A dolly's drawbar pitches on a cross pin at its rear end. This boss carries the pin's two bushes and joins them to the drawbar. Datum: the middle of the pin.

- Held in two drawbar ears, 15 mm thick, with outer faces 70 mm either side of the middle and holes of 64.4 mm.
- Swings between two cheeks whose inner faces are 75 mm either side.
- Each end takes a flanged bush: 42 mm seat, 24 mm deep, with a 3 mm flange that needs 1 mm of play.
- Load: 10 kN along the drawbar. Pulled sideways, 6 kN acts 1,535 mm away, a moment of 9.2 kN m.
- The bushes must be in line after all joining.
- One per dolly, 40 a year.

The sideways pull decides this part. Its 9.2 kN m becomes a pair of opposite forces of about 76 kN on bushes 121 mm apart, so the boss should be as long as the cheeks allow. Between faces 150 mm apart, two flanges and their play take 8 mm, which leaves 142 mm.

At that length the bushes sit directly inside the ears. Their forces pass straight through the 11 mm wall into the plates, and the tube between them is hardly bent.

Hollow bar of S355 saves drilling a long hole and welds well to the ears. It is turned to 64 mm, which slips into their holes, and its edges get 1 mm chamfers that also lead the bushes in. The 42 mm bore is finished after welding, because the heat of two ring welds would pull a finished bore out of line.

The part in CadQuery (millimetres):

```python
"""Head boss. z runs along the pin from one end face, so the middle of the pin lies at z = 71."""

import cadquery as cq

BOSS_D = 64
BOSS_BORE = 42
POST_L = 142


def sleeve(inside, outside, length, edge):
    return (
        cq.Workplane("XY")
        .circle(outside / 2)
        .circle(inside / 2)
        .extrude(length)
        .faces("<Z or >Z")
        .edges()
        .chamfer(edge)
    )


length = POST_L

result = sleeve(BOSS_BORE, BOSS_D, length, 1)
```
